- Outer cover on the right side of an engine bay. It holds a vent panel in place and must let its air through.
- Datum: the rear lower fixing hole, on the face of the brackets; x forward, z up.
- Brackets: M6 threads at x = 0 and 392 mm, z = 0 and 105.
- Vent panel: 1.5 mm thick, lies between brackets and cover, from x = −17 to 406 and z = −28 to 265. Its slots lie at x = 44 to 326 for z = −6 to 140, and at x = 153 to 357 for z = 158 to 226.
- Behind: the hull's sill, 34 mm back from the bracket face.
- Above: a tank's underside at z = 390.
- Canes brush along it, and fitters remove it often.
- 25 a year.

Canes sliding past must find no edge to catch on. So all six sides are folded back 50° toward the machine, 38 mm long. The bevels reach 28 mm behind the bracket face and stop 6 mm short of the sill. They also stiffen a face that is half opening.

DC01 sheet, 2 mm thick, takes these folds easily and paints well. At 25 a year, laser and brake beat a press tool.

One window leaves every vent slot open, with 15 to 20 mm corner radii. The rim that remains clamps the vent panel under four M6 screws, so both come off together. The flanges widen toward the corners, but folding alone can't close them. The blank keeps each fold 2 mm clear of the corner, so each of the six corners leaves the brake with an open slit, about 5 mm wide at the fold and 1 to 2 mm at the tip, in which a cane can catch. So each slit is welded shut over a copper backing bar and ground smooth before painting. The program draws the corners closed, as they are after grinding.

CAD program (FreeCAD, mm):

```python
"""Right cover. The right cover, with a bevel all round; y = 0 is its inner face, and +y points into the machine.
Its corners are drawn as welded and ground; the blank's folds stop 2 short of each corner.

The brief's datum lies at x = 145, y = 1.5, z = 620.
"""

import math
import FreeCAD as App
import Part
from FreeCAD import Vector

CLEAR = {3: 3.4, 4: 4.5, 5: 5.5, 6: 6.6, 8: 9, 10: 11, 12: 13.5, 16: 17.5}  # clearance holes by thread
COVER_T = 2
COVER_FACE = [(120, 565), (555, 565), (555, 915), (520, 955), (265, 955), (75, 675)]
COVER_WINDOW = [(172, 605, 15), (482, 605, 15), (482, 700, 20), (518, 750, 20), (518, 863, 20), (316, 863, 20), (172, 762, 20)]
COVER_SCREW_X, COVER_SCREW_Z = (145, 537), (620, 725)


def outline(*corners):
    """A polygon face at y = 0, from x and z; a third number rounds its corner."""
    points = [Vector(c[0], 0, c[1]) for c in corners]
    rounds = []
    for k, c in enumerate(corners):
        p = points[k]
        r = c[2] if len(c) > 2 else 0
        u = (p - points[k - 1]).normalize()
        v = (points[(k + 1) % len(points)] - p).normalize()
        half = u.getAngle(v) / 2
        setback = r * math.tan(half)
        middle = p + (v - u).normalize() * (r / math.cos(half) - r)
        rounds.append((r, p - u * setback, middle, p + v * setback))
    sides = []
    for k, (r, start, middle, end) in enumerate(rounds):
        if r:
            sides.append(Part.Arc(start, middle, end).toShape())
        sides.append(Part.LineSegment(end, rounds[(k + 1) % len(rounds)][1]).toShape())
    return Part.Face(Part.Wire(sides))


def flange(a, b, angle, length, t, r):
    """Folds a flange towards +y on the edge a-b of a flat at y = 0, whose metal lies left of that edge."""
    out = (b - a).normalize().cross(Vector(0, -1, 0))

    def at(radius, turn, run=0):
        """A point of the section: round the bend by turn, then run along the flat."""
        s, c = math.sin(math.radians(turn)), math.cos(math.radians(turn))
        return a + out * (radius * s + run * c) + Vector(0, r - radius * c + run * s, 0)

    section = Part.Wire([
        Part.Arc(at(r + t, 0), at(r + t, angle / 2), at(r + t, angle)).toShape(),
        Part.LineSegment(at(r + t, angle), at(r + t, angle, length)).toShape(),
        Part.LineSegment(at(r + t, angle, length), at(r, angle, length)).toShape(),
        Part.LineSegment(at(r, angle, length), at(r, angle)).toShape(),
        Part.Arc(at(r, angle), at(r, angle / 2), at(r, 0)).toShape(),
        Part.LineSegment(at(r, 0), at(r + t, 0)).toShape(),
    ])
    return Part.Face(section).extrude(b - a)


bevel, reach = 50, 38
corners = [Vector(x, 0, z) for x, z in COVER_FACE]
edges = list(zip(corners, corners[1:] + corners[:1]))
ways = [(b - a).normalize() for a, b in edges]
mitres = [u - v for u, v in zip(ways[-1:] + ways, ways)]  # outward from each corner, midway between its two bevels


def mitred_bevel(a, b, m, n):
    """The bevel on the edge a-b, drawn too long and cut back to the mitres m and n, where the welds join it to its neighbours."""
    over = (b - a).normalize() * reach
    side = flange(a - over, b + over, bevel, reach, COVER_T, COVER_T)
    low = Vector(0, -reach, 0)
    points = [p + low for p in (a + m * (2 * reach), b + n * (2 * reach), b - n, a - m)]
    wedge = Part.Face(Part.makePolygon(points + points[:1])).extrude(Vector(0, 2 * reach, 0))
    return side.common(wedge)


thickness = Vector(0, -COVER_T, 0)
cover = outline(*COVER_FACE).extrude(thickness)
cover = cover.cut(outline(*COVER_WINDOW).extrude(thickness))
for x in COVER_SCREW_X:
    for z in COVER_SCREW_Z:
        cover = cover.cut(Part.makeCylinder(CLEAR[6] / 2, COVER_T, Vector(x, 0, z), Vector(0, -1, 0)))

bevels = [mitred_bevel(a, b, mitres[k], mitres[(k + 1) % len(edges)]) for k, (a, b) in enumerate(edges)]

result = cover.multiFuse(bevels).removeSplitter()
Part.show(result)
```
